- Job: joins a robot arm's first reducer to its pedestal, and carries the stop of the base axis.
- Datum: the pedestal's top face (z = 0) and the vertical axis.
- Pedestal: 236 mm square, four M10 threads on a 198 mm square, a 110 mm opening under the axis, and crossing recesses in its top, 136 mm wide and 6 mm deep. The stop's lower clamp hangs into them, down to z = -4.
- Reducer output above: face at z = 28, hub 105 mm, eight M10 threads on a 70 mm circle, a 10 mm locating pin 44 mm from the axis, and a grease port at its centre. Its case, 124 mm wide, turns at z = 32.
- Stop block: centred 88 mm out, with a neck 23.6 x 62 mm. It must slide against 38 mm of crush tube on either side, clamped from above and below.
- Zero: a 6 mm gauge pin comes down 96 mm from the axis, at 90° to the stop, and ends at z = 26.
- Loads: 412 N m about the axis, 830 N m of tilt, and along the slide in a crash 13 kN from a tube and 4 kN of friction.
- 300 a year.

The plate takes tilt and torque on a short height, so I want a thick hub that runs out into ribs. That shape suits a sand casting in A356. It needs no core, and is milled from both sides.

Crossing recesses underneath leave four corner pads, so the plate cannot rock on its middle. It is 18 mm thick at the pads and 12 mm between them.

The hub rises to z = 31, 1 mm below the turning case, and a recess 3 mm deep centres the reducer. Its screws come from below through the pedestal's opening, with 12 mm of metal under their washers. At 33 kN each, friction holds 8 × 33,000 × 0.15 × 0.035 = 1,390 N m, over three times the torque. Six ribs, 20 mm wide, carry the tilt outward.

The block slides in a window 24 x 138.6 mm, which is its neck plus two tubes and 0.6 mm of play. The track round it is 15 mm thick and milled on both faces for the clamp. A boss brings the gauge hole up to z = 31.

CAD program (build123d, mm):

```python
"""Base plate. Heights count from the floor; the pedestal's top face, z = 0 in the brief, is at 336 here."""

import math
from collections import namedtuple
from build123d import *

STOCK = 3        # machining allowance on castings
DRAFT = 1.1      # degrees, on castings
LEAD = 0.5       # lead-in chamfer of seats and spigots, and the break of cut edges that a hand meets
GRIP = 0.03      # interference of the locating pin in its hole
PITCH = {3: 0.5, 4: 0.7, 5: 0.8, 6: 1, 8: 1.25, 10: 1.5, 22: 1, 32: 1.5}
CLEAR = {3: 3.4, 4: 4.5, 5: 5.5, 6: 6.6, 8: 9, 10: 11}
X, Y, Z = Vector(1, 0, 0), Vector(0, 1, 0), Vector(0, 0, 1)
Holes = namedtuple("Holes", "face points kind d depth through sink", defaults=(False, None))
Seat = namedtuple("Seat", "face d above steps")


def facing(normal, x=0, y=0, z=0):
    """A face that looks along normal. Its own x is the piece's x, or y on faces that look along x."""
    return Plane((x, y, z), x_dir=Y if abs(normal.X) > 0.99 else X if abs(normal.X) < 0.01 else Z.cross(normal), z_dir=normal)


def polar(r, angle):
    return r * math.cos(math.radians(angle)), r * math.sin(math.radians(angle))


def circle(d, count, start=0):
    return [polar(d / 2, start + 360 * k / count) for k in range(count)]


def grid(w, h):
    return [(w / 2, h / 2), (-w / 2, h / 2), (-w / 2, -h / 2), (w / 2, -h / 2)]


ONE = [(0, 0)]
Reducer = namedtuple("Reducer", "flange_d flange body_d body hub_d output pilot_d pilot bolts screw out_bolts out_screw out_depth")
CYCLO_20 = Reducer(145, 20, 124, 36, 105, 40, 124, 16, circle(135, 12, 15), 6, circle(70, 8, 22.5), 10, 18)
PIN_D = 10
PIN_LENGTH = 20
PIN_AT = (44, 0)
GREASE_AT = {1: (0, 0), 2: (0, 40)}
GREASE_WAY = 5
PORT_SEAT = (10, 1.6)
CRUSH_LONG = 38
STOP_CUTTER = 20
LARGE_GAUGE_D = 6


def pin_hole(face, at=PIN_AT):
    return Holes(face, [at], "ream", PIN_D - GRIP, PIN_LENGTH / 2)


FOOT = 300
CORNER_R = 28
PLATE = 236
PLATE_UNDER = 317
PEDESTAL_TOP = 336
PLATE_TOP = 354
GAP_WIDTH, GAP_HEIGHT = 136, 12                  # the slots between pedestal and base plate
PEDESTAL_BOLTS = Holes(facing(Z, z=PEDESTAL_TOP), grid(198, 198), "tap", 10, PEDESTAL_TOP - PLATE_UNDER, True)
REDUCER_1_Z = 404
BOSS_TOP, BOSS_D, BOSS_TAPER, STEP_TOP, STEP_D, RIB_END, RIB_WIDTH = REDUCER_1_Z - CYCLO_20.output + 3, 134, 1, 360, 148, 108, 20
STOP_X = 88
STOP_BLOCK = (34, 62, 34)
TRACK_UNDER = 341
STOP_WINDOW = (24, STOP_BLOCK[1] + 2 * CRUSH_LONG + 0.6, 4.5)
ZERO_Y, ZERO_BOSS, ZERO_BOSS_Y, ZERO_TOP = 96, 26, 101, 367
PAD_TOP = PLATE_TOP + 2
TRACK_LENGTH = 116
TRACK_FACE = (STOP_BLOCK[0] + 2, STOP_WINDOW[1] + 22)
TRACK_PAD = (STOP_BLOCK[0], STOP_WINDOW[1] + 12, 3)
BASE_SEAT = Seat(facing(Z, z=BOSS_TOP), BOSS_D + 4, STOCK, [(CYCLO_20.hub_d, 3, True)])
BASE_BOLTS = Holes(facing(Z, z=PLATE_TOP), PEDESTAL_BOLTS.points, "drill", CLEAR[10], PLATE_TOP - PEDESTAL_TOP, True, (18, 10))
BASE_HUB = Holes(facing(-Z, z=PEDESTAL_TOP + GAP_HEIGHT / 2), CYCLO_20.out_bolts, "drill", CLEAR[10], 22, True, (21, 10))
BASE_PIN = pin_hole(facing(Z, z=REDUCER_1_Z - CYCLO_20.output))
BASE_ZERO = Holes(facing(Z, 0, ZERO_Y, ZERO_TOP), ONE, "ream", LARGE_GAUGE_D, ZERO_TOP - BASE_HUB.face.origin.Z, True)
BASE_GREASE_WAY = Holes(BASE_PIN.face, [GREASE_AT[1]], "drill", GREASE_WAY, BASE_HUB.depth, True, PORT_SEAT)
BASE_GREASE = Holes(BASE_HUB.face, [GREASE_AT[1]], "tap", 6, 8)        # the lowest point of reducer 1, reached through the pedestal's opening
BASE_HOLES = [BASE_BOLTS, BASE_HUB, BASE_PIN, BASE_ZERO, BASE_GREASE_WAY, BASE_GREASE]


def corners(points):
    """A closed outline as (point, radius of the arc that leads to it; positive to the left, 0 for a line)."""
    path = []
    for before, here, after in zip(points[-1:] + points[:-1], points, points[1:] + points[:1]):
        if len(here) == 2:
            path.append((here, 0))
            continue
        at = Vector(here[:2])
        back, on = (Vector(before[:2]) - at).normalized(), (Vector(after[:2]) - at).normalized()
        leg = here[2] / math.tan(math.radians(back.get_angle(on)) / 2) if here[2] > 0 else -here[2]
        path += [(tuple(at + back * leg)[:2], 0), (tuple(at + on * leg)[:2], math.copysign(max(here[2], 0), on.cross(back).Z))]
    return path


def outline(points, plane=Plane.XY):
    path = corners(points)
    edges = []
    for (a, _), (b, r) in zip(path[-1:] + path, path):
        a, b = Vector(a), Vector(b)
        if r:
            sag = r - math.copysign(math.sqrt(r * r - (b - a).length ** 2 / 4), r)
            edges.append(Edge.make_three_point_arc(a, (a + b) / 2 + (b - a).normalized().cross(Z) * sag, b))
        elif (b - a).length > 1e-6:
            edges.append(Edge.make_line(a, b))
    return plane * Face(Wire(edges))


def rectangle(w, h, r=0, x=0, y=0):
    return [(x + u, y + v, r) if r else (x + u, y + v) for u, v in grid(w, h)]


def slab(points, plane, start, end, mode=Mode.ADD):
    """Extrudes an outline between two heights above its plane."""
    extrude(outline(points, plane.offset(start)), end - start, dir=plane.z_dir, mode=mode)


def drafted(points, plane, start, end, mode=Mode.ADD):
    """Extrudes an outline from one height to another, narrowing by the draft."""
    section = outline(points, plane.offset(start))
    extrude(section, abs(end - start), dir=plane.z_dir * math.copysign(1, end - start), taper=DRAFT, mode=mode)


def spin(points, plane=Plane.XY, mode=Mode.ADD):
    """Revolves (radius, height) about the plane's normal."""
    revolve(outline(points, Plane(plane.origin, x_dir=plane.x_dir, z_dir=-plane.y_dir)), Axis(plane.origin, plane.z_dir), mode=mode)


def spots(holes, lift=0):
    """The place of each hole's mouth, lifted along the face's normal."""
    return [holes.face.location * Pos(u, v, lift) for u, v in holes.points]


def drill_size(holes):
    """The drill's diameter, and the depth of its full diameter."""
    if holes.kind == "tap":
        return holes.d - PITCH[holes.d], holes.depth + 2 * PITCH[holes.d]
    return (round(holes.d - 0.2, 1), holes.depth + 0.6) if holes.kind == "ream" else (holes.d, holes.depth)


def drill(*patterns):
    """Cuts patterns of holes; blind ones end in the drill's point."""
    cutters = []
    for holes in patterns:
        r, (core, deep) = holes.d / 2, drill_size(holes)
        wall = [(holes.sink[0] / 2, 0.5), (holes.sink[0] / 2, -holes.sink[1]), (r, -holes.sink[1])] if holes.sink else [(r, 0.5)]
        depth = max(holes.depth + 0.5 * holes.through, 0.5 - wall[-1][1])
        end = [(0, -depth)] if holes.through else [(core / 2, -depth), (core / 2, -deep), (0, -deep - core / 2 * math.tan(math.radians(20)))]
        cutter = Solid.revolve(outline([(0, 0.5), *wall, (r, -depth), *end], Plane.XZ), 360, Axis.Z)
        cutters += [at * cutter for at in spots(holes)]
    add(cutters, mode=Mode.SUBTRACT)


def bore(*seats):
    """Faces each end and cuts its stepped bores; the fits get a lead-in."""
    for seat in seats:
        points, level = [(0, seat.above + 1)], 0
        points += [(seat.d / 2, seat.above + 1), (seat.d / 2, 0)] if seat.d else [(seat.steps[0][0] / 2 + LEAD, seat.above + 1)]
        for d, depth, fit in seat.steps:
            points += [(d / 2 + LEAD, level), (d / 2, level - LEAD)] if fit else [(d / 2, level)]
            points.append((d / 2, level := -depth))
        spin([*points, (0, level)], seat.face, Mode.SUBTRACT)


def rims(shape, plane):
    """The outer edges of the faces that lie in a plane."""
    faces = [face for face in shape.faces().filter_by(plane) if abs(plane.to_local_coords(face.center()).Z) < 0.01]
    return [edge for face in faces for edge in face.outer_wire().edges()]


def break_mouth(d, *places):
    """Chamfers the mouths of bores that are no fits."""
    for at in places:
        spin([(0, LEAD), (d / 2 + 2 * LEAD, LEAD), (d / 2 - LEAD, -2 * LEAD), (0, -2 * LEAD)], Plane(at), Mode.SUBTRACT)


SIDE = Plane.XZ          # outlines in x and z; heights above it run toward -y


def reliefs(width, floor, side, radius):
    """Two crossing recesses that leave a plate its corner pads; side is 1 on top and -1 beneath."""
    for plane in (Plane.XZ, Plane.YZ):
        slab([(-width / 2, floor, radius), (width / 2, floor, radius), (width / 2 + 1, floor + 12 * side), (-width / 2 - 1, floor + 12 * side)], plane, -FOOT, FOOT, Mode.SUBTRACT)


def base_plate_casting(stock=0):
    with BuildPart() as part:
        for end in (PEDESTAL_TOP - stock, PLATE_TOP):
            drafted(rectangle(PLATE, PLATE, CORNER_R), Plane.XY, PEDESTAL_TOP + GAP_HEIGHT / 2, end)
        fillet(part.edges().group_by(Axis.Z)[-1], 2)
        if not stock:
            chamfer(part.edges().group_by(Axis.Z)[0], LEAD)
        reliefs(GAP_WIDTH, PEDESTAL_TOP + GAP_HEIGHT / 2, -1, 5)
        spin([(0, PLATE_TOP), (STEP_D / 2, PLATE_TOP), (STEP_D / 2 - 1, STEP_TOP, 2), (BOSS_D / 2, STEP_TOP, 2), (BOSS_D / 2 - BOSS_TAPER, BOSS_TOP + STOCK), (0, BOSS_TOP + STOCK)])
        for angle in range(0, 360, 45):
            if angle not in (0, 90):
                slab([(60, PLATE_TOP), (RIB_END + 12 * (angle % 90 > 0), PLATE_TOP), (RIB_END - 10, STEP_TOP - 1, 8), (60, STEP_TOP - 1)],
                     SIDE.rotated((0, 0, angle)), -RIB_WIDTH / 2, RIB_WIDTH / 2)
        drafted(rectangle(*TRACK_PAD, STOP_X), Plane.XY, PLATE_TOP, PAD_TOP + STOCK + 0.5)
        drafted(rectangle(STOP_BLOCK[0], TRACK_LENGTH, 10, STOP_X), Plane.XY, PEDESTAL_TOP + GAP_HEIGHT / 2, TRACK_UNDER - stock)
        drafted(rectangle(ZERO_BOSS, ZERO_BOSS, 3, 0, ZERO_BOSS_Y), Plane.XY, PLATE_TOP, ZERO_TOP)
    return part.part


with BuildPart() as part:
    add(base_plate_casting())
    bore(BASE_SEAT)
    slab(rectangle(*TRACK_FACE, STOP_CUTTER / 2, STOP_X), Plane.XY, PAD_TOP, BOSS_TOP, Mode.SUBTRACT)
    slab(rectangle(*STOP_WINDOW, STOP_X), Plane.XY, PEDESTAL_TOP, PAD_TOP, Mode.SUBTRACT)
    track = part.faces().filter_by(Plane.XY).filter_by_position(Axis.Z, PAD_TOP - 0.1, PAD_TOP + 0.1)[0]
    chamfer([*track.inner_wires()[0].edges(), track.edges().sort_by(Axis.X)[-1], max(rims(part, BASE_SEAT.face), key=lambda e: e.length)], LEAD)
    drill(*BASE_HOLES)
    break_mouth(BASE_BOLTS.sink[0], *spots(BASE_BOLTS))

result = part.part
```
